Design the fixed body of a small drone motor. Heights are from the arm's face, angles from where the leads leave.

The arm has a 12 mm hole, 3 mm deep, and four M2.5 screws on a 19 mm circle at 70, 160, 250 and 340 degrees, entering 2.5 to 4 mm. Two 4 x 10 x 4 mm bearings have undersides at -1 and 11.5 mm. The lower is pushed up with 25 N; the upper slides on a spring 2.8 mm high, 9.8 x 8.2 mm. The core sits from 8.8 to 15.8 mm, bore 12.04 mm with a flat 5.74 mm out at 0 degrees, and passes on 0.442 N m. A live board, bore 12.75 mm, needs holding: underside at 4.65 mm, joints down to 3.45 mm, three 4.5 mm wide ears reaching 12.9 mm radius at 60, 180 and 300 degrees. Between board and core sits the board's insulator, bore 13 mm with a flat 5.85 mm out at 0 degrees. The rotor's boss, 11.6 mm across, runs at 17 mm; when the rotor is pushed down, it must land here at 16.5 mm. 3,000 a year.

Both bearings, the core and the arm must share one axis, so this is one piece of 6061-T6, turned from bar and milled from both sides. A casting would still need all its seats machined.

A 12 mm boss, 2.5 mm high, centres it in the arm. The tube is 12 mm outside, with a flat 5.7 mm off axis that keys the core; at the front seat that leaves 0.7 mm of wall. A 12.5 mm neck below carries the core at 8.8 mm; the flat runs on down it to 4.65 mm for the insulator. The bore narrows to 8.8 mm between the seats: its lower shoulder takes the 25 N, its upper one the spring. The front seat is 10.01 mm for sliding, the rear 10.02 mm for bonding.

The flange is only 1 mm thick, but rises to 2.7 mm round the screws for thread. Three lugs end at 4.5 mm, leaving 0.15 mm for glue under the ears. The tube stops at 16.5 mm, where the rotor lands. Two vent slots and a pin hole complete it. The slots pass air only if the arm is open under them, 6.2 to 9.2 mm off axis around 30 and 210 degrees; its 12 mm hole doesn't reach them.

CAD program (FreeCAD, mm):

```python
"""Base."""

import math
import FreeCAD as App
import Part
from FreeCAD import Vector

BEARING_D = 10
BEARING_W = 4
REAR_BEARING_Z = -1
FRONT_BEARING_Z = 11.5
SPRING_H = 2.8  # fitted, for 11 N of preload; 4 when free
BOSS_D, BOSS_H = 12, 2.5  # centres the motor in the drone's arm
FLANGE_D, FLANGE_T = 24, 1
FLARE_R = 2.2
WEB_D, WEB_H, WEB_R = 13.6, 2.7, 1.6
LUGS, LUG_ANGLE, LUG_D, LUG_W, LUG_H = 3, 60, 28, 4.7, 4.5
POST_BORE = 23.6  # the lugs stand as posts outside this circle
MOUNTS = 4
MOUNT_ANGLE = 70
MOUNT_CIRCLE = 19
MOUNT_M = 2.5
MOUNT_BOSS_D = 4.4
VENTS, VENT_ANGLE, VENT_SPAN, VENT_R, VENT_W = 2, 30, 34, 7.7, 3
PIN_D, PIN_R, PIN_ANGLE = 1.5, 8, 300
NECK_D = 12.5  # its top carries the core
TUBE_D = 12
TUBE_FLAT = 5.7  # from the axis to the flat that keys the core and the board's insulator
REAR_SEAT_D, FRONT_SEAT_D = BEARING_D + 0.02, BEARING_D + 0.01  # the rear ring is bonded, the front one slides
TUBE_BORE = 8.8  # between the bearing seats
TUBE_TOP_Z = 16.5
REAR_SHOULDER_Z = REAR_BEARING_Z + BEARING_W
SPRING_Z = FRONT_BEARING_Z - SPRING_H
LEAD_IN = 0.3
EDGE = 0.2
CORE_Z = 8.8
EAR_GLUE = 0.15  # leaves the core alone to seat on the base
BOARD_Z = LUG_H + EAR_GLUE
ORIGIN, AXIS = Vector(0, 0, 0), Vector(0, 0, 1)


def polar(r, angle):
    return Vector(r * math.cos(math.radians(angle)), r * math.sin(math.radians(angle)), 0)


def around(shape, count, start):
    """Copies of a shape, evenly spaced about the axis."""
    return [shape.rotated(ORIGIN, AXIS, start + k * 360 / count) for k in range(count)]


def section(points):
    """Half section (radius, height) of a turned shape."""
    corners = [Vector(r, 0, z) for r, z in points]
    return Part.Face(Part.makePolygon(corners + corners[:1]))


def inside_corners(face, radius):
    """The outline with every inside corner rounded as a cutter leaves it."""
    return face.makeOffset2D(radius).makeOffset2D(-radius)


def lugged_disc(diameter, height, fingers=()):
    # the disc's seam lies under a lug
    disc = Part.makeCylinder(diameter / 2, height).rotated(ORIGIN, AXIS, LUG_ANGLE)
    lug = Part.makeBox(LUG_D, LUG_W, height, Vector(0, -LUG_W / 2, 0))
    plan = disc.multiFuse(around(lug, LUGS, LUG_ANGLE) + list(fingers))
    return plan.common(Part.makeCylinder(LUG_D / 2, height)).removeSplitter().Solids[0]


def make_flange():
    flange = lugged_disc(FLANGE_D, FLANGE_T)
    corners = [e for e in flange.Edges
               if abs(math.hypot(e.CenterOfMass.x, e.CenterOfMass.y) - FLANGE_D / 2) < 0.01]
    flange = flange.makeFillet(FLARE_R, corners)
    return flange.makeChamfer(EDGE, [e for e in flange.Edges if e.CenterOfMass.z < 0.01])


def make_web():
    """Ribs to the lugs, and a finger to each mounting hole."""
    reach, r = MOUNT_CIRCLE / 2, MOUNT_BOSS_D / 2
    outline = Part.Wire([
        Part.LineSegment(Vector(0, -r, 0), Vector(reach, -r, 0)).toShape(),
        Part.Arc(Vector(reach, -r, 0), Vector(reach + r, 0, 0), Vector(reach, r, 0)).toShape(),
        Part.LineSegment(Vector(reach, r, 0), Vector(0, r, 0)).toShape(),
        Part.LineSegment(Vector(0, r, 0), Vector(0, -r, 0)).toShape(),
    ])
    finger = Part.Face(outline).extrude(Vector(0, 0, LUG_H))
    plan = lugged_disc(WEB_D, LUG_H, around(finger, MOUNTS, MOUNT_ANGLE))
    top = max(plan.Faces, key=lambda f: f.CenterOfMass.z)
    return inside_corners(top, WEB_R).extrude(Vector(0, 0, FLANGE_T - LUG_H))


def make_vent(height):
    """Arc slot centred on the x axis."""
    inner, outer, end = VENT_R - VENT_W / 2, VENT_R + VENT_W / 2, VENT_SPAN / 2
    outline = Part.Wire([
        Part.Arc(polar(outer, -end), polar(outer, 0), polar(outer, end)).toShape(),
        Part.Arc(polar(outer, end), polar(VENT_R, end) + polar(VENT_W / 2, end + 90), polar(inner, end)).toShape(),
        Part.Arc(polar(inner, end), polar(inner, 0), polar(inner, -end)).toShape(),
        Part.Arc(polar(inner, -end), polar(VENT_R, -end) + polar(VENT_W / 2, -end - 90), polar(outer, -end)).toShape(),
    ])
    return Part.Face(outline).extrude(Vector(0, 0, height))


def make_base():
    rear, front, bore = REAR_SEAT_D / 2, FRONT_SEAT_D / 2, TUBE_BORE / 2
    tube = section([(rear + LEAD_IN, -BOSS_H), (BOSS_D / 2 - EDGE, -BOSS_H), (BOSS_D / 2, EDGE - BOSS_H), (BOSS_D / 2, 0), (NECK_D / 2, 0), (NECK_D / 2, CORE_Z),
                    (TUBE_D / 2, CORE_Z), (TUBE_D / 2, TUBE_TOP_Z - LEAD_IN), (TUBE_D / 2 - LEAD_IN, TUBE_TOP_Z), (front + LEAD_IN, TUBE_TOP_Z), (front, TUBE_TOP_Z - LEAD_IN),
                    (front, SPRING_Z), (bore, SPRING_Z), (bore, REAR_SHOULDER_Z), (rear, REAR_SHOULDER_Z), (rear, LEAD_IN - BOSS_H)])
    base = make_flange().fuse(make_web()).removeSplitter()
    base = base.cut(Part.makeCylinder(POST_BORE / 2, LUG_H, Vector(0, 0, WEB_H)))
    base = base.cut(Part.makeCylinder(rear + LEAD_IN, LUG_H + 2, Vector(0, 0, -1)))
    base = base.fuse(tube.revolve(ORIGIN, AXIS, 360)).removeSplitter()
    base = base.cut(Part.makeBox(TUBE_D, TUBE_D, TUBE_TOP_Z, Vector(TUBE_FLAT, -TUBE_D / 2, BOARD_Z)))

    depth = WEB_H + LEAD_IN
    mount = Vector(MOUNT_CIRCLE / 2, 0, 0)
    holes = around(make_vent(depth), VENTS, VENT_ANGLE)
    holes += around(Part.makeCylinder(MOUNT_M / 2, depth, mount), MOUNTS, MOUNT_ANGLE)
    holes.append(Part.makeCylinder(PIN_D / 2, depth, polar(PIN_R, PIN_ANGLE)))
    for hole in holes:
        base = base.cut(hole)
    countersink = Part.makeCone(MOUNT_M / 2 + EDGE, 0, MOUNT_M / 2 + EDGE, mount)
    for cone in around(countersink, MOUNTS, MOUNT_ANGLE):
        base = base.cut(cone)
    return base.removeSplitter()


result = make_base()
Part.show(result)
```
